Background: the canopy of a pool robot has a recess on top, which this visible skin fills flush. The same six screws hold skin, canopy and deck together.

Requirements, in mm from the floor midway between the wheels (x rearward, z up):
- Recess: front x −93.3, sides y ±125.3, corners 20.3, at z 210, widening 0.6° upward. Its floor lies 2.5 below the outer surface.
- Outer surface: roof radius 215 about x −8, z 49, falling 20 toward y ±170. A 12 radius blends it into the body's walls, which lean in from x −105, y ±134 at z 228 to x −79, y ±107 at z 270; the skin reaches onto them at the sides.
- Screw seats at z 237, in wells 7.1 across: x −68, y ±92; x −38 and 10, y ±107. ST2.9 screws come from below and end at z 245.
- Keep clear: switch pocket, x −107 to −85, y ±44, corners 10 at z 220, widening 2°; deck opening, from x −70.4, y ±92.4, front corners 32.4 at z 240.5, flaring 30°, and y ±98.6 behind x 0.
- Rear edge: x 29 to y ±100, then forward to x 11 at y ±130.
- Lifting loads bypass it. Full sun and chlorine. 20,000 a year.

With the lift going elsewhere, this is a skin that must look right and hold six screws. I mould it in ASA for the sun, 2.5 mm thick, which fills the recess exactly.

The edge is 0.3 mm smaller than the recess all round and has the same 0.6° slope, so the gap stays even. The switch pocket cuts a notch in the front edge, also with 0.3 mm play. The deck opening leaves a broad U.

Six bosses, 6.5 mm across at the foot, hang from the underside and land on the seats at z 237. Their 2.3 mm pilot holes take 8 mm of each screw. The screws enter from below, so none shows. The bosses widen toward the skin for draft, and the pilots run up to the skin, so there is no solid lump above the screw to sink the visible face. The boss walls could still sink it: they meet the skin 2.3 to 2.4 mm thick, where a visible 2.5 mm wall bears about 1.5 mm (60 %), and with plain roots six rings would be likely to show. So the underside has a groove 1.5 mm wide and 0.8 mm deep round the root of each boss. With it, the largest ball that fits into the root shrinks from 3.0 to 2.7 mm, the same as under a 1.5 mm wall. A fine texture on the outer face, VDI 3400 class 27, hides what is left. I ask the designers of the canopy and of the lid frame behind it for the same texture, so that the faces match.

CAD program (FreeCAD, mm):

```python
"""Top cover."""

import math
import FreeCAD as App
import Part
from FreeCAD import Vector

DRAFT = 0.6
COVER_WALL = 2.5
PLAY = 0.3
PILOT = 2.3
BOSS = 6.5
SINK_W, SINK_DEPTH = 1.8, 0.8  # groove round the root of a boss; draft leaves 1.5 of the width
SKIN = [(60, -162, 168, 154.0), (102, -156, 165, 153.4), (144, -144, 159.6, 152.2), (186, -127, 153.5, 148), (228, -105, 146, 134), (270, -79, 137.5, 107)]
CORNER_R, SHOULDER_R = 32, 12
CROWN_X, CROWN_Z, CROWN_R, CROWN_DROP, CROWN_HALF = -8, 49, 215, 20, 170
SEAM = [(29, 100), (11, 130)]
TOP_X, TOP_HALF, TOP_R = -93, 125, 20
PANEL_X, PANEL_HALF, PANEL_Z = (-107, -85), 44, 220
DECK_Z, DECK_BASE, DECK_X, DECK_HALF, DECK_R = 243, 228, (-70, 54), 92, (32, 52)
FLARE_ANGLE = 30
POCKET_Y = (95.8, 98.2)
DECK_SCREWS, DECK_SEAT = [(-68, 92), (-38, 107), (10, 107)], 234.5


def slope(angle):
    return math.tan(math.radians(angle))


def polar(r, angle):
    return Vector(r * math.cos(math.radians(angle)), r * math.sin(math.radians(angle)), 0)


def slab(x0, x1, y0, y1, z0, z1):
    return Part.makeBox(x1 - x0, y1 - y0, z1 - z0, Vector(x0, y0, z0))


def outline(x0, x1, y0, y1, r, z, grow=0.0):
    """A rectangle with round corners at height z; r may be (front, rear)."""
    x0, x1, y0, y1 = x0 - grow, x1 + grow, y0 - grow, y1 + grow
    front, rear = (v + grow for v in (r if isinstance(r, tuple) else (r, r)))
    corners = [(x1 - rear, y0 + rear, rear), (x1 - rear, y1 - rear, rear), (x0 + front, y1 - front, front), (x0 + front, y0 + front, front)]
    arcs = [[Vector(x, y, z) + polar(radius, 90 * k - 90 + a) for a in (0, 45, 90)] for k, (x, y, radius) in enumerate(corners)]
    edges = []
    for k, arc in enumerate(arcs):
        edges.append(Part.Arc(*arc).toShape())
        edges.append(Part.LineSegment(arc[2], arcs[(k + 1) % 4][0]).toShape())
    return Part.Wire(edges)


def drafted(x0, x1, y0, y1, z0, z1, r, draft=DRAFT, grow=0.0):
    """A block of these sizes at z0 that narrows toward z1; a negative draft widens it."""
    start = outline(x0, x1, y0, y1, r, z0, grow)
    end = outline(x0, x1, y0, y1, r, z1, grow - abs(z1 - z0) * slope(draft))
    return Part.makeLoft([start, end], True, True)


def peg(at, d, length, draft=DRAFT):
    """A round pin or hole, d across at its start, that narrows upward; a negative draft widens it."""
    return Part.makeCone(d / 2, d / 2 - length * slope(draft), length, at)


def pilot(at, depth, d=PILOT, lead=0.3):
    """The cored hole of a thread-forming screw, with a lead-in chamfer at its mouth."""
    profile = [(0, 0), (d / 2 + lead, 0), (d / 2, lead), (d / 2 - depth * slope(DRAFT), depth), (0, depth), (0, 0)]
    face = Part.Face(Part.makePolygon([Vector(r, 0, h) for r, h in profile]))
    return face.revolve(Vector(0, 0, 0), Vector(0, 0, 1), 360).translated(at)


def paired(shape):
    """A feature of the right side with its twin on the left."""
    return [shape, shape.mirror(Vector(0, 0, 0), RIGHT)]


RIGHT = Vector(0, 1, 0)
FAR = 400


def flanks(inset=0.0):
    """The walls of the body, all round."""
    sections = []
    for k, (z, front, rear, half) in enumerate(SKIN):
        below, above = SKIN[max(k - 1, 0)], SKIN[min(k + 1, len(SKIN) - 1)]
        a, b, c = (inset * math.hypot(1, (above[i] - below[i]) / (above[0] - below[0])) for i in (1, 2, 3))
        sections.append(outline(front + a, rear - b, c - half, half - c, CORNER_R - inset, z))
    return Part.makeLoft(sections, True, False, False, 8)


def crown(inset=0.0):
    """The barrel that roofs the body."""
    top, edge = CROWN_Z + CROWN_R - inset, CROWN_Z + CROWN_R - CROWN_DROP - inset
    left, right = Vector(CROWN_X, -CROWN_HALF, edge), Vector(CROWN_X, CROWN_HALF, edge)
    arc = Part.Arc(left, Vector(CROWN_X, 0, top), right).toShape()
    ends = Part.makePolygon([right, Vector(CROWN_X, CROWN_HALF, CROWN_Z), Vector(CROWN_X, -CROWN_HALF, CROWN_Z), left])
    centre = Vector(CROWN_X, 0, CROWN_Z)
    face = Part.Face(Part.Wire([arc, *ends.Edges]))
    return face.rotated(centre, RIGHT, -100).revolve(centre, RIGHT, 200)


def canopy(inset=0.0):
    """Walls and roof with the blend of the shoulder between them."""
    solid = flanks(inset).common(crown(inset)).Solids[0]
    roof = max(solid.Faces, key=lambda face: face.CenterOfMass.z)
    return solid.makeFillet(SHOULDER_R - inset, roof.Edges)


def behind_seam():
    """All that lies behind the rear edge of the cover."""
    right = SEAM + [(SEAM[-1][0], FAR), (FAR, FAR)]
    points = [Vector(x, y, 0) for x, y in right] + [Vector(x, -y, 0) for x, y in right[::-1]]
    return Part.Face(Part.makePolygon(points + points[:1])).extrude(Vector(0, 0, FAR))


def dish(grow=0.0):
    """The flared wall in front of the deck, open to the rear."""
    foot = DECK_Z - COVER_WALL
    return drafted(DECK_X[0], FAR, -DECK_HALF, DECK_HALF, foot, foot + 30, DECK_R, -FLARE_ANGLE, grow)


def switch_panel(grow=0.0):
    """The pocket for knob and charging socket."""
    return drafted(*PANEL_X, -PANEL_HALF, PANEL_HALF, PANEL_Z - grow, 262, 10, -2, grow)


def top_plan():
    """The outline of the top cover."""
    return drafted(TOP_X, FAR, -TOP_HALF, TOP_HALF, 210, 270, TOP_R, -DRAFT)


def deck_room():
    """The opening that the deck slides into from the rear."""
    return [dish(0.4), slab(0, FAR, -POCKET_Y[1] - 0.4, POCKET_Y[1] + 0.4, DECK_BASE, FAR)]


# the outer face has a fine texture, VDI 3400 class 27
cover = canopy().common(top_plan()).cut(behind_seam())
cover = cover.cut(canopy(COVER_WALL))
cover = cover.cut([switch_panel(PLAY), *deck_room()])

# bosses
sink_limit = canopy(COVER_WALL - SINK_DEPTH)
boss_limit = canopy(COVER_WALL / 2)
pilot_limit = canopy(COVER_WALL - 0.4)
for x, y in DECK_SCREWS:
    at = Vector(x, y, DECK_SEAT + COVER_WALL)
    # thins the skin round the root against sink marks; the boss then fills the middle
    cover = cover.cut(paired(peg(at, BOSS + 2 * SINK_W, 25).common(sink_limit)))
    cover = cover.fuse(paired(peg(at, BOSS, 25, -DRAFT).common(boss_limit))).removeSplitter()
    cover = cover.cut(paired(pilot(at, 22).common(pilot_limit)))

result = cover
Part.show(result)
```
